At the outer end of a lifting arm's upper link, a 35.01 mm pin joins the link to the elbow bracket. Design the piece that holds this pin in the link.

Measure from the link's middle plane. The link is a steel tube of 139.7 mm with 50.4 mm holes through both walls, and your piece is welded into these. The bracket's bearings have their inner faces at 77 mm on each side. Between each bearing and your piece goes a shim pack, 35 x 45 mm and 1.5 mm thick, and 0.1 mm of play. Only the shims may be touched, not the bearings' outer rings.

The pin must not turn or wander in the link. A 12 mm hole in the top of the link, on the middle plane, lets a key in. The pull is up to 16 kN. Quantity: 80 a year.

The length follows from the stack between the bearings: 2 x (77 - 1.5 - 0.1) = 150.8 mm. That also stands 5.5 mm out of the link on each side, room for a weld all round.

I start from S355 precision tube, 50 mm outside, so only the ends need turning. It welds readily to the link. The welds shrink and distort the bore, so it is bored 0.2 mm small at first, and honed to 35.05 mm only when the piece is welded into the link. That lets the pin slide in with 0.04 mm to spare. Over the full length 16 kN presses on it with only 3 MPa.

Each end is stepped down to 44 mm for 2 mm, so it meets the shim's face and stays well clear of the outer ring. An M8 thread through the 7.5 mm wall, at mid-length and facing up, takes a set screw that locks the pin, under the link's key hole.

The part in CadQuery (millimetres):

```python
"""Upper elbow boss. One end lies on z = 0 and its axis runs along z; the link's middle plane is z = 75.4, and y points up in the link."""

import cadquery as cq

PIVOT_SHIM = (35, 45, 1.5)
PIN_BORE = 35.05
END_PLAY = 0.1
BOSS_SHORT = PIVOT_SHIM[2] + END_PLAY
BOSS_D = 50
BRACKET_IN = 77

length = 2 * (BRACKET_IN - BOSS_SHORT)
tube = (
    cq.Workplane("XZ")
    .polyline([
        (PIN_BORE / 2 + 0.5, 0),
        (22, 0),
        (22, 2),
        (BOSS_D / 2, 2),
        (BOSS_D / 2, length - 2),
        (22, length - 2),
        (22, length),
        (PIN_BORE / 2 + 0.5, length),
        (PIN_BORE / 2, length - 0.5),
        (PIN_BORE / 2, 0.5),
    ])
    .close()
    .revolve(360, (0, 0), (0, 1))
)
screw_hole = cq.Workplane("XZ", origin=(0, BOSS_D / 2, length / 2)).circle(8 / 2).extrude(12)

result = tube.cut(screw_hole)
```
